A user changes the syringe of a laboratory sampler by hand. This part keeps the glass barrel in its seat and swings away to free it. Sizes in mm from the pivot's axis and the front face of the holder's boss.

- Pivot: a shoulder screw, 4 thick and 5 long, with a head 7 across.
- Barrel: upright, 6.6 thick, its axis 7.9 to the right, its front level with the boss's face. It leaves straight forward.
- Positions: shut at 45° below the horizontal, to the right; open straight up, 135° away. It must stay in both.
- The boss is 6.4 across at the front and has two teeth, 0.3 high with 45° flanks, on the horizontal line 2.1 to 3.1 either side of the axis.
- A rib from the axis to 1.7 right of it, reaching 5.7 up and down and lying 0.2 behind the face, can serve as a stop.
- A coil spring, 5.3 outside, fits round the shoulder and gives 6 N at a length of 4.
- Solvent drips; 1,000 a year.

One finger must turn it, and it must stay where it is put. I mould it in PBT-GF30, which stands solvent drips.

The arm is 7.2 mm wide and 3.4 thick. The middle of its rounded tip lies 11 mm from the pivot, which at 45° is 7.8 mm across, over the barrel's middle. Open, the hub is the nearest part: its radius of 4 mm leaves 7.9 - 3.3 - 4 = 0.6 mm beside the barrel.

The spring sits inside the hub on a 1 mm floor, so it has its 4 mm under the screw's head. The hub is 4.6 mm high on a 5 mm shoulder. That lets the latch rise 0.4 mm, enough to pass the 0.3 mm teeth. Two V-grooves run across underneath, one for each position, and each fits both teeth. Turning should take about 3.5 N at the tip, still to be tested.

A tail reaches 2 mm behind the face, outside the boss, and meets the rib both ways. A small pip at the tip gives the finger a hold.

CAD program (OpenSCAD, mm):

```openscad
/*
Latch. A spring presses its grooves onto the holder's teeth with 6 N, shut and open: 3.5 N at the tip turns it.

The origin is on the pivot's axis, in the boss's face; x points right, y up, z forward.
The arm is drawn level, along +x: shut, it is turned 45 degrees down from there, and open, 90 degrees up.
*/

$fn = 96;
eps = 0.001;

FINE_DRAFT = 0.6;
DRAFT = 3;
LATCH_REACH = 11;
LATCH_W = 7.2;
LATCH_T = 3.4;
LATCH_SHUT = -45;
LATCH_SWING = 135;  // it opens upward
LATCH_TAIL = 5.3;
DETENT_H = 0.3;
LATCH_HUB = 8;  // its spring lies in the hub, under the screw's head
LATCH_FLOOR = 1;
LATCH_SHOULDER = 5;
LATCH_LIFT = 0.4;
LATCH_SPRING_OUTER = 5.3;

function polar(radius, angle) = radius * [cos(angle), sin(angle)];

// A disc of diameter d at its foot, that narrows by the taper's angle upward.
module drafted_disc(d, h, taper) {
    cylinder(h = h, r1 = d / 2, r2 = d / 2 - h * tan(taper));
}

// A tooth with flanks of 45 degrees.
module detent_outline(play = 0) {
    foot = 0.15 + DETENT_H + play;
    tip = 0.15 + play;
    polygon([[-foot, -eps], [foot, -eps], [foot, 0], [tip, DETENT_H], [-tip, DETENT_H], [-foot, 0]]);
}

module latch_grooves() {
    for (angle = [LATCH_SHUT, LATCH_SHUT + LATCH_SWING])
        rotate([0, 0, -angle])
            rotate([90, 0, 90])
                linear_extrude(height = 2 * 3.3, center = true)
                    detent_outline(0.02);
}

module tail() {
    intersection() {
        circle(LATCH_TAIL);
        polygon([
            [0, 0],
            polar(2 * LATCH_TAIL, 90 - LATCH_SHUT),
            polar(2 * LATCH_TAIL, 270 - LATCH_SHUT - LATCH_SWING)
        ]);
    }
}

module arm() {
    hull()
        for (x = [0, LATCH_REACH])
            translate([x, 0, 0])
                drafted_disc(LATCH_W, LATCH_T, DRAFT);
    hull() {
        linear_extrude(height = eps)
            tail();
        translate([0, 0, LATCH_T - eps])
            linear_extrude(height = eps)
                offset(delta = -LATCH_T * tan(DRAFT))
                    tail();
    }
}

difference() {
    union() {
        arm();
        drafted_disc(LATCH_HUB, LATCH_SHOULDER - LATCH_LIFT, DRAFT);
        translate([0, 0, -2])
            linear_extrude(height = 2)
                difference() {
                    tail();
                    circle(d = 7);
                }
        translate([LATCH_REACH, 0, LATCH_T])
            drafted_disc(4, 1, 15);
    }
    latch_grooves();

    // The spring's seat narrows toward its floor.
    translate([0, 0, LATCH_SHOULDER])
        mirror([0, 0, 1])
            drafted_disc(LATCH_SPRING_OUTER + 0.3, LATCH_SHOULDER - LATCH_FLOOR, FINE_DRAFT);
    translate([0, 0, -eps])
        cylinder(h = LATCH_FLOOR + 2 * eps, d = 4.1);
}
```
